Magnet rods across a pellet stream catch bits of steel before they reach a moulding machine's screw. This part is the shell of one rod.

- Contents: a stack of magnets and steel discs, 19 mm in diameter and 102.2 mm long, and a wave spring that needs 2.4 mm of length and pushes with about 23 N.
- Ends: each is closed by a plug 20.25 mm in diameter and 4.2 mm long, pressed in, laser-welded to the shell in its 1 mm chamfer and dressed flush. No dust may enter.
- Supports: two plates, 1.5 mm thick with 22.4 mm holes. Their front faces lie 2 mm and 91.5 mm from the rod's front end.
- Room: a chamber 116 mm deep from its mouth.
- The field must reach the pellets with little loss.
- Pellets at up to 140 °C rub along it, and an operator wipes it weekly.
- 2,400 a year.

The shell has to be thin and non-magnetic, or it would keep the field from the pellets. 304 stainless meets that and stands the heat, the rubbing and the wiping. Stock tube of 22.225 mm (7/8 inch) with a 1.2 mm wall passes the support plates' holes with 0.2 mm to spare. Its bore of 19.8 mm leaves the magnets 0.4 mm all round, so they slide in, yet their faces lie only 1.6 mm from the pellets.

The length adds up from the contents: 102.2 for the stack, 2.4 for the spring and twice 4.2 for the plugs make 113 mm. That stays 3 mm inside the chamber's mouth.

The tube is sawn to length, and each end is bored to 20.2 mm, 4.2 mm deep. A drawn bore is not true enough for a press fit. The boring gives the plug 0.05 mm of interference and a small shoulder to stop against, and leaves 1 mm of wall for the weld, which keeps the dust out.

The model, in build123d:

```python
"""Magnet tube."""

import math
from build123d import *

GRID_L = 113
ROD_D = 22.225
ROD_WALL = 1.2
ROD_SEAT = 20.2
PLUG_L = 4.2
ADD = Mode.ADD
CUT = Mode.SUBTRACT


def outline(points):
    """A sketch through corners (u, v) or (u, v, radius)."""
    runs = []
    for before, here, after in zip(points[-1:] + points[:-1], points, points[1:] + points[:1]):
        p = Vector(*here[:2])
        if len(here) > 2 and here[2]:
            a, b = (Vector(*before[:2]) - p).normalized(), (Vector(*after[:2]) - p).normalized()
            r, half = here[2], math.radians(a.get_angle(b)) / 2
            runs.append((p + a * (r / math.tan(half)), p + (a + b).normalized() * (r / math.sin(half) - r), p + b * (r / math.tan(half))))
        else:
            runs.append((p,))
    edges = []
    for run, following in zip(runs, runs[1:] + runs[:1]):
        if len(run) == 3:
            edges.append(Edge.make_three_point_arc(*run))
        if (following[0] - run[-1]).length > 1e-6:
            edges.append(Edge.make_line(run[-1], following[0]))
    return Face(Wire(edges))


def rounds(d, places, start, end, along="Z", mode=ADD):
    """Cylinders from start to end along X (places in y, z), Y (in x, z) or Z (in x, y)."""
    spot = {"X": lambda u, v: (start, u, v), "Y": lambda u, v: (u, start, v), "Z": lambda u, v: (u, v, start)}[along]
    way = [along == name for name in "XYZ"]
    with Locations(*[Plane(spot(*p), z_dir=way) for p in places]):
        Cylinder(d / 2, end - start, align=(Align.CENTER, Align.CENTER, Align.MIN), mode=mode)


def holes(d, places, start, end, along="Z"):
    rounds(d, places, start, end, along, CUT)


def turned(points, mode=ADD):
    """Revolves a section (r, z) about z."""
    revolve(Plane.XZ * outline(points), Axis.Z, mode=mode)


def wall(r0, r1, z0, z1):
    return [(r0, z0), (r1, z0), (r1, z1), (r0, z1)]


MIDDLE = [(0, 0)]

with BuildPart() as part:
    turned(wall(ROD_D / 2 - ROD_WALL, ROD_D / 2, 0, GRID_L))
    for z in (0, GRID_L - PLUG_L):
        holes(ROD_SEAT, MIDDLE, z, z + PLUG_L)

result = part.part
```
